A stepper swings a printer's arm through 140° by a belt, and this wheel guides the belt at the arm's shoulder. Datum: shaft axis, angles from the arm's direction, mm.
- About ten pulley turns to one wheel turn; pulley pitch diameter 12.7.
- Belt: GT2, 9 wide, 1.4 thick. Both its ends are fixed to the arm itself, beyond the rim, so the belt never circles the wheel. Its two strands pull 60 N together.
- The shaft is 8 across.
- An arm plate lies on each face, the two 12 apart. M3 screws enter from both sides at radius 13.5, at 60°, 180° and 300°; a 3 mm pin passes through at 0°.
- A spring anchor with an M4 × 6 thread stands on one face at radius 25 and 110°. It is pulled sideways with 20 N, 18 from the face.
- A roller 13 across turns 77 from the axis.
- Low inertia matters.
- 600 a year.

Ten to one on a 12.7 mm pulley asks for a groove of about 130 mm. The rim is 136 mm across, which clears the roller by 2.5 mm. As the belt's ends are held by the arm, the groove can be smooth, and rim, groove and bore are turned in one set-up so that they run true. The groove is 9.6 mm wide for the 9 mm belt.

The faces are 12 mm apart, to fill the gap between the plates. A solid wheel would weigh about 0.44 kg. Six milled windows of 40 mm, on a radius of 42 mm, take out 0.24 kg. They leave 3 mm under the groove and 2 mm between neighbours. That is enough. Besides the belt's inward pressure, the rim takes some torque by friction in the groove, but with 60 N in both strands that is at most 60 × 65 = 3900 N mm, or about 18 N across each of the six necks, which are 2 mm wide and 12 mm deep at their narrowest, 36.4 mm from the axis.

The M3 threads run right through, so screws from both sides share them. The anchor's thread, 7.5 mm deep, lies midway between two windows, where about 2 mm of metal remains on each side.

CAD program (FreeCAD, mm):

```python
"""Wheel. x points along the arm. The belt lies in the groove, and the upper face takes the spring's anchor."""

import math
import FreeCAD as App
import Part
from FreeCAD import Vector

HOME = 40
WHEEL_D, WHEEL_T, GROOVE_D, GROOVE_W, LIGHT_D, LIGHT_R = 136, 12, 130, 9.6, 40, 42
HUB_BOLT_R, HUB_BOLTS = 13.5, (60, 180, 300)
SHAFT_D = 8
WHEEL_ANCHOR = (110, 25)
ANCHOR_THREAD = (4, 6)
PITCH = {3: 0.5, 4: 0.7, 5: 0.8, 6: 1, 8: 1}
LEAD = 0.4  # lead-in chamfers and broken edges


def xy(angle, out, along=0):
    """The point that lies `out` in that direction and `along` to the left of it."""
    a = math.radians(angle)
    return out * math.cos(a) - along * math.sin(a), out * math.sin(a) + along * math.cos(a)


def half_section(*points):
    """An outline of (radius, z) to revolve about z."""
    corners = [Vector(x, 0, z) for x, z in points]
    return Part.Face(Part.makePolygon(corners + corners[:1]))


def drilled_depth(size, depth):
    return depth + 3 * PITCH[size]


def tapped_hole(size, depth):
    """A blind tapped hole from z = 0 downward, with the core drill's run-out and point."""
    core, deep = (size - PITCH[size]) / 2, drilled_depth(size, depth)
    section = half_section((0, 0), (size / 2, 0), (size / 2, -depth), (core, -depth), (core, -deep), (0, -deep - core / math.tan(math.radians(59))))
    return section.revolve(Vector(0, 0, 0), Vector(0, 0, 1), 360)


ANCHOR_TAP = 7.5

r, half, groove, bore = WHEEL_D / 2, WHEEL_T / 2, GROOVE_W / 2, SHAFT_D / 2
side = [(bore, half - LEAD), (bore + LEAD, half), (r - LEAD, half), (r, half - LEAD), (r, groove), (GROOVE_D / 2, groove)]
anchor = tapped_hole(ANCHOR_THREAD[0], ANCHOR_TAP)
wheel = half_section(*side, *((x, -z) for x, z in reversed(side))).revolve(Vector(0, 0, 0), Vector(0, 0, 1), 360)

holes = [Part.makeCylinder(LIGHT_D / 2, WHEEL_T + 2, Vector(*xy(60 * i - HOME, LIGHT_R), -half - 1)) for i in range(6)]
holes += [Part.makeCylinder(3 / 2, WHEEL_T + 2, Vector(*xy(a, HUB_BOLT_R), -half - 1)) for a in (0, *HUB_BOLTS)]
holes.append(anchor.translated(Vector(*xy(*WHEEL_ANCHOR), half)))

result = wheel.cut(holes)
Part.show(result)
```
